Needed: the bottom cover of a small bevel gearbox, 80 a year. It carries the lower bearing of the upright shaft and also centres the whole gearbox on a deck plate. Heights are from the point where the gearbox's shafts cross, z up, in mm.
- Gearcase: flat 29 mm square face at z=-20, with a 23 mm bore above it; four M3 screws at (±11,±11) come up through plate and cover.
- Bearing: 8 x 19 x 6, upper face at z=-16.5, put in from above.
- Deck plate: upper face at z=-23, 1.5 thick, with a 22 mm hole on the shaft's axis. The cover may not stand out below the plate; only the screws' heads do, by 1.65 mm.
- A belt pulley on the shaft below loads the bearing sideways with up to 560 N.
- The shaft, 8 mm, passes through.
- Grease inside, dust outside.

Case, bearing and plate must share one axis, so I put all three fits on one piece, milled from 6061-T6 plate and anodised.

A 22.96 mm spigot rises 3.5 mm into the case's bore. A 3 mm flange, 29 mm square, fills the gap between case and plate. Below it a 21.97 mm pilot goes 1.5 mm into the plate and ends flush. Its lead-in leaves 1.2 mm of that to bear, so at 560 N the pilot presses on the plate with 560 / (22 x 1.2) = 21 MPa, even if the case takes none of it.

The bearing's seat is 18.99 mm, a light press, and 6 mm deep, so the whole outer ring is held. It leaves about 2 mm of wall in the spigot. Under the bearing a lip with a 17 mm opening stops the ring and lets the shaft through. That opening leaves 4.5 mm all round the shaft, so the bearing itself must keep grease in and dust out: it has to be the type with a rubber seal on both sides (698-2RS), which is the same size. Spigot, pilot and seat have lead-ins for assembly.

CAD program (build123d, mm):

```python
"""Root cap."""

from build123d import *

EDGE = 0.3  # lead-in on turned pieces and bores
TIGHT = 0.01  # an N7 seat is so much under its bearing
CLEAR = {2.5: 2.7, 3: 3.4, 4: 4.5, 5: 5.5}
BEARINGS = {"685": (5, 11, 5), "686": (6, 13, 5), "688": (8, 16, 5), "698": (8, 19, 6), "6700": (10, 15, 4), "6900": (10, 22, 6)}
SHIM = 0.5
PLATE = 1.5
MITRE_BACK = 16
SEAT = MITRE_BACK + SHIM
CASE = 29
CASE_BOTTOM = -20
CAP_T = 3
CASE_ROOM = 23
CASE_SCREW = 11
CAP_PILOT = 22  # the deck plate's hole, which centres the gearbox
EAR_W = 14


def facing(at, way):
    return Location(Plane(at, z_dir=way))


def barrel(d, start, end, mode=Mode.ADD):
    run = Vector(end) - Vector(start)
    with Locations(facing(start, run)):
        Cylinder(d / 2, run.length, align=(Align.CENTER, Align.CENTER, Align.MIN), mode=mode)


def holes(d, points, z0, z1):
    if points:
        with Locations(*[(x, y, (z0 + z1) / 2) for x, y in points]):
            Cylinder(d / 2, abs(z1 - z0), mode=Mode.SUBTRACT)


def lead_in(d, at, way):
    with Locations(facing(at, way)):
        Cone(d / 2 + EDGE, d / 2 - EDGE, 2 * EDGE, align=(Align.CENTER, Align.CENTER, Align.MIN), mode=Mode.SUBTRACT)


CASE_SCREWS = [(x, y) for x in (-CASE_SCREW, CASE_SCREW) for y in (-CASE_SCREW, CASE_SCREW)]
bearing = "698"
ears = []

(_, seat, wide), under = BEARINGS[bearing], CASE_BOTTOM - CAP_T
with BuildPart() as cap:
    with BuildSketch(Plane.XY.offset(under)) as flange:
        RectangleRounded(CASE, CASE, CASE / 2 - CASE_SCREW)
        for at in ears:
            SlotCenterPoint(Vector(at) / 2, at, EAR_W)
        if ears:
            fillet([v for v in flange.vertices() if abs(max(v.X, abs(v.Y)) - CASE / 2) < 1e-6 and min(v.X, abs(v.Y)) > 0], 3.5)
    extrude(amount=CAP_T)
    barrel(CASE_ROOM - 0.04, (0, 0, CASE_BOTTOM), (0, 0, -SEAT))
    chamfer(cap.edges().group_by(Axis.Z)[-1], EDGE)
    if not ears:
        barrel(CAP_PILOT - 0.03, (0, 0, under), (0, 0, under - PLATE))
        chamfer(cap.edges().group_by(Axis.Z)[0], EDGE)
    holes(seat - TIGHT, [(0, 0)], -SEAT - wide, -SEAT)
    holes(seat - 2, [(0, 0)], under - PLATE, -SEAT)
    lead_in(seat, (0, 0, -SEAT), (0, 0, -1))
    holes(CLEAR[3], CASE_SCREWS, under, CASE_BOTTOM)
    holes(CLEAR[4], ears, under, CASE_BOTTOM)

result = cap.part
```
